The motor of a small centrifuge floats on rubber, and a carrier is needed between the two. Datum: the shaft's axis.

- Motor: can 27.7 mm across, 72 g, with a centring boss 10 mm across and 2.5 mm high. Two M2.5 face screws sit at x ±8 mm.
- Three bought grommets at radius 25 mm, at 90°, 210° and 330°. Each fits a 9 mm hole in 1.5 mm sheet and has flanges 13 mm across.
- Runs at 7,000 rpm. One missing tube makes a rotating force of 61 N.
- Indoors at 5 to 40 °C, with occasional damp.
- 30,000 a year.

The grommets' grooves settle the thickness at 1.5 mm. Steel DC01 is stiff at that thickness and cheap to stamp in a progressive die at this volume; zinc keeps off rust.

The outline is a triangle with corners rounded to 8.5 mm about each grommet. That leaves a 4 mm web round the 9 mm holes and supports the whole 13 mm flange. The straight sides pass 21 mm from the axis, outside the motor's can.

The centre hole is 10.1 mm, so the motor's boss locates the shaft, and the two screw holes are 2.7 mm, free for M2.5. The narrowest web, between centre hole and screw hole, is 8 - 1.35 - 5.05 = 1.6 mm. That is just over the sheet's thickness, which the punches need. The plate is flat, so no bending step follows.

The model, in CadQuery:

```python
"""Motor plate."""

from math import cos, radians, sin
import cadquery as cq

SIDES = (-1, 1)
THIRDS = (90, 210, 330)
MOTOR_BOSS = 10
MOTOR_SCREW_X = 8
PLATE_T, MOUNT_R, LOBE_R, MOTOR_HOLE = 1.5, 25, 8.5, 2.7
GROMMET_NECK = 9


def polar(r, angle):
    return (r * cos(radians(angle)), r * sin(radians(angle)))


PLATE_CORNERS = [polar(MOUNT_R + 2 * LOBE_R, a) for a in THIRDS]
PLATE_HOLES = [((0, 0), MOTOR_BOSS + 0.1), *[((s * MOTOR_SCREW_X, 0), MOTOR_HOLE) for s in SIDES], *[(polar(MOUNT_R, a), GROMMET_NECK) for a in THIRDS]]

plate = cq.Workplane("XY").polyline(PLATE_CORNERS).close().extrude(PLATE_T).edges("|Z").fillet(LOBE_R)
for at, d in PLATE_HOLES:
    plate = plate.cut(cq.Workplane("XY").center(*at).circle(d / 2).extrude(PLATE_T))

result = plate
```
